Please design the link between a robot's two shoulder drives. It serves both arms, so four a year.

Zero is the centre of the pitch drive's output face; that axis points outboard. The roll drive's output face is square to it, 33 mm behind the axis and facing rearward, its centre 44 mm outboard. Both outputs are alike: 42 mm across, 18 mm pilot, six M4 threads on a 31 mm circle, and a 2.5 mm pin on that circle midway between two threads.

Five cables, up to 2.6 mm thick, leave the pitch axis, run rearward and enter the roll axis from behind. A cover round the roll drive turns 10.5 mm outboard of the pitch face. A shoulder cap rests on the link's upper edge, 24 mm above the pitch axis, with M3 screws 16 mm before and behind it, 3.5 mm outboard of the pitch face.

Loads are 30 N m about either axis and 15 N m trying to fold the link open.

Two faces at right angles, with pilots that must stay square, suggest one solid L. I mill it in two set-ups from extruded 6061-T6 angle, which saves most of the cutting from block.

Both legs are 7 mm thick and 48 mm wide, 3 mm beyond the output flange on each side. The M4 heads are countersunk. That leaves a flat 3.5 mm gap under the turning cover, in which the cables lie side by side.

They pass the rear leg through a slot of 21 × 7 mm just above the foot. Clear of the drives' flanges this is the weak section: two lands of 13.5 × 7 mm remain, with 220 mm³ between them. At 15 N m they see 68 MPa, well within the alloy.

Afterwards the cap's M3 threads are cut in both edges of the foot, because the bracket is turned over for the other arm.

CAD program (build123d, mm):

```python
"""Pitch bracket."""

from functools import cache
from math import acos, atan2, cos, hypot, radians, sin
from build123d import *

def polar(r, angle):
    return r * cos(radians(angle)), r * sin(radians(angle))


def circle(d, count, first=0):
    return [polar(d / 2, first + 360 * k / count) for k in range(count)]


X, Y, Z = Vector(1, 0, 0), Vector(0, 1, 0), Vector(0, 0, 1)
CUT = Mode.SUBTRACT
HOME = Location()
SIDES = {1: "Left", -1: "Right"}
PITCH = {2: 0.4, 2.5: 0.45, 3: 0.5, 4: 0.7, 5: 0.8, 6: 1, 8: 1.25, 10: 1.5, 12: 1.75, 16: 2}
CLEAR = {2: 2.4, 2.5: 2.9, 3: 3.4, 4: 4.5, 5: 5.5, 6: 6.6, 8: 9, 10: 11}
MODULE = {
    "large": dict(d=62, gear=24, long=66, output=42, spigot=18, bolts=circle(31, 6), bolt=4, dowel=polar(15.5, 30), ties=circle(55, 6, 30), stator=(31, 48, 16), rotor=(30, 12), shaft=17, bearing=6803, brake=12, encoder=24),
    "small": dict(d=54, gear=22, long=48, output=36, spigot=16, bolts=[polar(13, a) for a in (60, 120, 240, 300)], bolt=3, dowel=polar(13, 0), ties=circle(46, 4, 45), stator=(25, 38, 12), rotor=(24, 8), shaft=15, bearing=6802, brake=0, encoder=20)}
LINK_T = 6
SLEEVE_D = 8
ARM_X, PITCH_FACE_X, PITCH_T = 265, 221, 7
ROLL_HALF, TWIST_TOP = MODULE["large"]["long"] / 2, -43
TWIST_FACE = TWIST_TOP - MODULE["small"]["long"]
BONE_X = -15.5
NECK_FOOT = -92
LEAN_FACE = 36
NOD_HALF = MODULE["small"]["long"] / 2
YOKE_FRONT, YOKE_REAR = [(43, -20, 4), (50, 4, 7), (66, 4, 7), (83, -20, 3)], [(32, 20, 8), (46, 30, 8), (72, 30, 8), (84, 20, 6)]


def point(frame, *p):
    return tuple(round(v, 4) for v in (frame * Pos(*p)).position)


def heading(frame, way):
    return tuple(round(v, 6) for v in (frame * Pos(way)).position - frame.position)


def facing(at, way, across=None):
    """A place at this point whose z runs along way."""
    return Plane(at, x_dir=across, z_dir=way).location


def outline(points, r=0):
    """A face within corners (u, v) or (u, v, radius)."""
    with BuildSketch() as sketch:
        Polygon(*[p[:2] for p in points], align=None)
        for p in points:
            if radius := p[2] if len(p) > 2 else r:
                fillet(sketch.vertices().sort_by_distance((*p[:2], 0))[0], radius)
    return sketch.sketch


def oblong(u0, u1, v0, v1, r=0):
    return outline([(u0, v0), (u1, v0), (u1, v1), (u0, v1)], r)


def hull(*discs):
    """The outline of a lever round discs (u, v, radius), given anticlockwise."""
    edges, ends = [], []
    for (u0, v0, r0), (u1, v1, r1) in zip(discs, discs[1:] + discs[:1]):
        angle = atan2(v1 - v0, u1 - u0) - acos((r0 - r1) / hypot(u1 - u0, v1 - v0))
        out = Vector(cos(angle), sin(angle))
        ends.append((Vector(u0, v0) + out * r0, Vector(u1, v1) + out * r1))
    for (a, b), (c, _) in zip(ends, ends[1:] + ends[:1]):
        edges += [Edge.make_line(a, b), Edge.make_tangent_arc(b, b - a, c)]
    return Face(Wire(edges))


def prism(sketch, axis, start, end, mode=Mode.ADD):
    """Extrudes a sketch along "x" (drawn in y, z), "y" (drawn in x, z) or "z"."""
    plane, way = {"x": (Plane.YZ, X), "y": (Plane.XZ, Y), "z": (Plane.XY, Z)}[axis]
    extrude(Pos(way * start) * (plane * sketch), amount=end - start, dir=way, mode=mode)


def drilled(spots, way, d, depth, **more):
    """Holes from a face; more: tap (and tap_depth), ream or countersink."""
    return [dict(at=tuple(p), along=tuple(way), d=d, depth=depth, **more) for p in spots]


def tapped(spots, way, size, depth, blind=False):
    """Threads of this depth; a blind one is drilled three pitches deeper."""
    return drilled(spots, way, round(size - PITCH[size], 1), depth + 3 * PITCH[size] * blind, tap=size, tap_depth=depth)


def reamed(spots, way, d, depth):
    return drilled(spots, way, round(d - 0.2, 1) if d < 13.1 else d - 0.5, depth, ream=d)


def sunk(spots, way, size, depth):
    return drilled(spots, way, CLEAR[size], depth, countersink=round(2.24 * size + 0.1, 1))


def bore(holes):
    """Cuts holes; threads are drawn plain, at the major diameter."""
    tools = []
    for h in holes:
        face = Plane(h["at"], z_dir=h["along"])
        tools.append(Solid.make_cylinder(h.get("ream", h["d"]) / 2, h["depth"], face))
        if "tap" in h:
            tools.append(Solid.make_cylinder(h["tap"] / 2, h["tap_depth"], face))
        if "countersink" in h:
            tools.append(Solid.make_cone(h["countersink"] / 2, h["d"] / 2, (h["countersink"] - h["d"]) / 2, face))
    add(tools, mode=CUT)


def lead_way(size):
    return MODULE[size]["stator"][1] / 2 - 2.7


def on_output(size, face, thick):
    """The holes of a link that lies on a module's output; face is that of the module."""
    m, top = MODULE[size], lambda p: point(face, *p, thick)
    way = heading(face, -Z)
    return sunk([top(p) for p in m["bolts"]], way, m["bolt"], thick) + reamed([top((0, 0))], way, m["spigot"], thick) + reamed([top(m["dowel"])], way, 2.5, thick)


def on_housing(size, face, thick):
    """The holes of a link that lies on a module's back."""
    m = MODULE[size]
    back = lambda p: point(face, *p, -m["long"] - thick)
    return sunk([back(p) for p in m["ties"]], heading(face, Z), 3, thick) + drilled([back((0, 0))], heading(face, Z), 14, thick) + drilled([back((lead_way(size), 0))], heading(face, Z), SLEEVE_D, thick)


def tongue(half, high):
    """A leg that ends round about its joint's axis."""
    with BuildSketch() as sketch:
        add(oblong(-half, half, 0, high))
        with Locations((0, high)):
            Circle(half)
    return sketch.sketch


ROLL_OFFSET = ARM_X - PITCH_FACE_X
ROLL_ON_BRACKET, TWIST_ON_LINK = facing((ROLL_HALF, 0, ROLL_OFFSET), X, Y), facing((-TWIST_FACE, 0, ROLL_HALF + LINK_T), X, Y)
CAP_SCREW_Y = 16
PITCH_BRACKET_HOLES = on_output("large", HOME, PITCH_T) + on_output("large", ROLL_ON_BRACKET, PITCH_T) + [h for s in SIDES for h in tapped([(x, s * 24, 3.5) for x in (-CAP_SCREW_Y, CAP_SCREW_Y)], -Y * s, 3, 5, True)]
ROLL_ON_LINK, NOD_ON_YOKE = Pos(Z * (LINK_T + 2 * ROLL_HALF)), Pos(Z * (LINK_T + 2 * NOD_HALF))
ROLL_LINK_HOLES = on_housing("large", ROLL_ON_LINK, LINK_T)[:-1] + on_housing("small", TWIST_ON_LINK, LINK_T)
CABLE_SLOTS = {"roll_link": (-Z, 9, [(0, 0, 0), (-TWIST_TOP - LINK_T - 5, 0, 0)]), "pitch_bracket": (X, 7, [(ROLL_HALF + PITCH_T, s * 7, PITCH_T + 3.6) for s in SIDES])}
FLANGE_SCREWS = [(y, z) for y in (-14, 14) for z in (15, 28)]
TWIST_FLANGE_HOLES = on_output("small", HOME, LINK_T) + tapped([(-BONE_X + LINK_T, y, z) for y, z in FLANGE_SCREWS], -X, 4, LINK_T)
PAN_ON_YOKE, LEAN_ON_LINK = facing((-NECK_FOOT, 0, NOD_HALF + LINK_T), -X, Y), facing((LEAN_FACE, 0, NOD_HALF + LINK_T), -X, Y)
PAN_YOKE_HOLES = on_housing("small", NOD_ON_YOKE, LINK_T) + on_output("small", PAN_ON_YOKE, LINK_T)
NOD_ON_LINK = facing((0, 0, LINK_T), -Z, X)
NOD_LINK_HOLES = on_output("small", NOD_ON_LINK, LINK_T) + on_output("small", LEAN_ON_LINK, LINK_T)


def eye_foot(r, half, end, front=(), rear=()):
    with BuildSketch() as sketch:
        Circle(r)
        add(outline([(0, -half), *front, (end, -half), (end, half), *rear[::-1], (0, half)]))
        if r > half:
            fillet([v for v in sketch.vertices() if abs(hypot(v.X, v.Y) - r) < 0.01 and 1 < v.X < r - 1], 8)
    return sketch.sketch


ANGLES = {
    "pitch_bracket": (lambda: outline([(-25, -24, 6), (ROLL_HALF + PITCH_T, -24), (ROLL_HALF + PITCH_T, 24), (-25, 24, 6)]), PITCH_T, 24, ROLL_OFFSET, ROLL_HALF, PITCH_T, PITCH_BRACKET_HOLES),
    "roll_link": (lambda: eye_foot(31.5, 27, -TWIST_TOP), LINK_T, 27, ROLL_HALF + LINK_T, -TWIST_TOP - LINK_T, LINK_T, ROLL_LINK_HOLES),
    "twist_flange": (lambda: eye_foot(20, 20, LINK_T - BONE_X), LINK_T, 20, 34, -BONE_X, LINK_T, TWIST_FLANGE_HOLES),
    "pan_yoke": (lambda: eye_foot(28, 20, -NECK_FOOT, YOKE_FRONT, YOKE_REAR), LINK_T, 20, NOD_HALF + LINK_T, -NECK_FOOT - LINK_T, LINK_T, PAN_YOKE_HOLES),
    "nod_link": (lambda: eye_foot(20, 20, LEAN_FACE), LINK_T, 20, NOD_HALF + LINK_T, LEAN_FACE - LINK_T, LINK_T, NOD_LINK_HOLES)}


@cache
def make_angle(name):
    foot, t, half, high, x, leg_t, holes = ANGLES[name]
    with BuildPart() as angle:
        prism(foot(), "z", 0, t)
        prism(oblong(-half, half, 0, high) if name == "twist_flange" else tongue(half, high), "x", x, x + leg_t)
        bore(holes)
        if name in CABLE_SLOTS:
            out, wide, ends = CABLE_SLOTS[name]
            face = Plane(ends[0], x_dir=Vector(ends[1]) - Vector(ends[0]), z_dir=out)
            extrude(face * hull((0, 0, wide / 2), (face.to_local_coords(Vector(ends[1])).X, 0, wide / 2)), amount=t, dir=-out, mode=CUT)
    return angle.part


result = make_angle('pitch_bracket')
```
